Where an arm's leads enter the dry part of a drone's body they cross a notch 6 mm wide and 16.4 mm high, open at the top, between cheeks 4 mm thick, and this piece must keep spray from following them. Measured up from the notch's floor on its centre line, three 2.3 mm leads cross at 2.4, 5.4 and 8.4 mm, one of 1.4 to 2.4 mm at 11.4 mm, which one arm lacks, and a pair of 0.9 mm leads at 14.4 mm. When they are laid, the leads already have plugs on the body's end and the motor, lamp or other unit on the arm's end, they hardly move afterwards, and 600 pieces are needed a year.

Plugs on one end and units on the other rule out threading the leads through closed holes. A 0.4 mm slit therefore runs from the lowest hole up through the top edge, and the leads are laid in from above.

Soft closed-cell foam, 4 mm thick like the cheeks, closes on leads of different sizes with little force. The block is 7.5 mm wide in a 6 mm notch. That 1.5 mm of squeeze closes the slit, but it only equals the diameter of the two upper holes. Beside the hole that has no lead on one arm, 6 mm of foam is left for 6 mm of notch, so if it stays empty the hole's sides touch at best, without pressure, and spray can get through. On that arm a 15 mm length of solid rubber cord, 2 mm thick, is therefore laid into the hole in the missing lead's place. Foam and cord are then 8 mm wide in the 6 mm notch, so the foam presses on the cord as it does on a lead. The three lower holes are 2.3 mm, the size of their leads.

It is flat, with small holes close together, so laser cutting from sheet makes it without a tool.

The part in CadQuery (millimetres):

```python
"""Gland. The leads are laid into its slit. It is 1.5 mm wider than its notch, so that it closes on the leads; a hole without a lead takes a piece of rubber cord."""

import cadquery as cq

ARM_Z = 132  # height of the arms' centres
TUBE = 20
FLOOR_Z, DECK_Z = ARM_Z - TUBE / 2, ARM_Z + TUBE / 2  # inner faces of the plates
LINING = 0.8
GASKET_T = 4
GASKET_GAP = 2.8
BULKHEAD_TOP = DECK_Z - GASKET_GAP
GLAND_W = 7.5
GLAND_Z, GLAND_HOLES = (125.2, 128.2, 131.2, 134.2, 137.2), (2.3, 2.3, 2.3, 1.5, 1.5)  # three phases, an aerial's or the puck's lead, and the tip light's pair
SLIT = 0.4

floor = FLOOR_Z + LINING
gland = cq.Workplane("XY").box(GLAND_W, BULKHEAD_TOP - floor, GASKET_T, centered=(True, False, False))
for diameter, z in zip(GLAND_HOLES, GLAND_Z):
    gland = gland.cut(cq.Workplane("XY").center(0, z - floor).circle(diameter / 2).extrude(GASKET_T))
slit = (
    cq.Workplane("XY", origin=(0, GLAND_Z[0] - floor, 0))
    .box(SLIT, TUBE, GASKET_T, centered=(True, False, False))
)
gland = gland.cut(slit)

result = gland
```
